A float lever in a disinfectant basin opens the liquid valve, and it needs a bearing that lasts in chlorine and peracetic solutions. The lever is a channel 20 mm wide that turns on a 4 mm pin. It swings 17 degrees down and 10 degrees up, and its sides reach 5 mm below the pin. The float hangs on one side, from 35 mm beyond the pin. Two plastic posts for 2.9 mm tapping screws stand on the other side, 20 and 31 mm from the pin, with their tops 13 mm below it. The forces are only a few newtons, but the lever must neither bind nor wander sideways. One is needed per machine, 500 a year.

With so little force, corrosion and free play decide the design. I take 1 mm nickel alloy C-276, laser-cut, folded to a U and pickled. It withstands both chlorine and peracetic solutions. In chlorine stainless 316 would fall short: it stands about 5 mg/l of free chlorine in lasting contact, and disinfectants commonly hold a hundred or more, so the fork would pit, first under its base and the screw heads, passivated or not. C-276 costs far more by weight, but a fork weighs only 11 g. The pin and screws need a metal as resistant, and so does the lever. I ask their designers for titanium or C-276 in the same sizes: the 4 mm pin with its clip, the two 2.9 mm screws and the 20 mm lever.

The two arms stand 20.6 mm apart inside, which gives the lever 0.3 mm at each side: free to turn, yet guided. The pin's holes are 4.25 mm wide and lie 13 mm above the base, so the pin comes to its height with the base flat on the posts. The base's upper face is then 12 mm below the pin. The lever's sides reach down 5 mm when level and about 8 mm where its short end dips, so it swings clear.

A tongue runs from the base to the side away from the float and carries both screws. The float can sink without meeting fork or posts. Two screws in line, 11 mm apart, also stop the fork from turning, which one screw would not. The arms are 14 mm wide and end 5 mm above the pin, which leaves nearly 5 mm of metal beside each hole.

The part in build123d (millimetres):

```python
"""Float fork, folded from 1 mm nickel alloy C-276. z = 0 is its underside, on the posts, 13 below the pin's axis; x = 0 is at the pin, and the float hangs toward +x."""

from build123d import *

PIVOT_D = 4
LEVER_W = 20
LEVER_T = 1
FORK_H, FORK_GAP, FORK_SCREWS = 13, 0.3, [(-20, 0), (-31, 0)]
FORK_W = LEVER_W + 2 * FORK_GAP + 2 * LEVER_T
BELOW = (Align.CENTER, Align.CENTER, Align.MAX)


def level(z):
    return Plane.XY.offset(z)


def holes(plane, points, d, depth):
    """Holes that go from the plane into the piece."""
    with Locations(plane), Locations(*points):
        Cylinder(d / 2, depth, align=BELOW, mode=Mode.SUBTRACT)


def block(xs, ys, zs, mode=Mode.ADD):
    with Locations((sum(xs) / 2, sum(ys) / 2, sum(zs) / 2)):
        Box(abs(xs[1] - xs[0]), abs(ys[1] - ys[0]), abs(zs[1] - zs[0]), mode=mode)


def bent(plane, points, t, radius=None):
    """The section of a folded sheet. The points follow one skin; the metal lies to their left."""
    line = [Vector(*p) for p in points]
    ways = [(b - a).normalized() for a, b in zip(line, line[1:])]
    left = [Vector(-w.Y, w.X) for w in ways]
    other = [p + (m + n) * (t / (1 + m.dot(n))) for p, m, n in zip(line, left[:1] + left, left + left[-1:])]
    with BuildSketch(plane) as section:
        Polygon(*[(p.X, p.Y) for p in line + other[::-1]], align=None)
        for k in range(1, len(line) - 1):
            inner, outer = (other[k], line[k]) if ways[k - 1].cross(ways[k]).Z > 0 else (line[k], other[k])
            for corner, r in ((outer, (radius or t) + t), (inner, radius or t)):
                fillet(section.vertices().sort_by_distance(corner)[0], r)
    return section.sketch


a, flat = FORK_W / 2, FORK_W / 2 - 2 * LEVER_T
with BuildPart() as fork:
    extrude(bent(Plane.YZ, [(-a, FORK_H + 5), (-a, 0), (a, 0), (a, FORK_H + 5)], LEVER_T), 7, both=True)
    block((FORK_SCREWS[1][0] - 5, 0), (-flat, flat), (0, LEVER_T))
    holes(Plane.XZ.offset(a), [(0, FORK_H)], PIVOT_D + 0.25, FORK_W)
    holes(level(LEVER_T), FORK_SCREWS, 3.3, LEVER_T)

result = fork.part
```
